Close the open ends of an aircraft's two rotor booms against rain and dirt. The booms are painted aluminium box section, 60 x 100 mm outside, with 2 mm walls and 5 mm outer corner radius. Each end stands in the wash of a rotor and shakes with it, so nothing may work loose. Air pressure is only about 400 Pa, and no cables pass. Nobody needs to open the ends again. Forty are needed a year.

The air load is trivial: 400 Pa on 60 x 100 mm is 2.4 N. Vibration is the real demand, so the cap is bonded, with a spigot long enough to hold the adhesive in shear.

The face plate is 3 mm thick and repeats the boom's outline, corner radius included. It covers the sawn edge and leaves no lip for the wash to catch.

Behind it a hollow spigot, 55.8 x 95.8 mm with 2 mm walls, reaches 15 mm into the boom. It leaves 0.1 mm a side for adhesive. Making it hollow saves most of the mass that a solid block would put at the end of the boom.

PA12 is light and tough, and does not corrode against aluminium. Laser sintering makes forty a year without a mould.

CAD program (OpenSCAD, mm):

```openscad
// Boom cap.

$fn = 96;
eps = 0.01;

bond = 0.1;  // glue line on metal

// boom tube
boom_w = 60;
boom_h = 100;
boom_wall = 2;
boom_r = 5;

cap_t = 3;

// spigot that goes into the boom
inset = 2 * (boom_wall + bond);
spigot_wall = 2;
spigot_r = 3;
spigot_l = 15;

module rounded_rect(w, h, r) {
    offset(r = r)
        square([w - 2 * r, h - 2 * r], center = true);
}

module tube_section(w, h, wall, r) {
    difference() {
        rounded_rect(w, h, r);
        rounded_rect(w - 2 * wall, h - 2 * wall, r - wall);
    }
}

union() {
    linear_extrude(height = cap_t)
        rounded_rect(boom_w, boom_h, boom_r);

    translate([0, 0, -spigot_l])
        linear_extrude(height = spigot_l + eps)
            tube_section(boom_w - inset, boom_h - inset, spigot_wall, spigot_r);
}
```
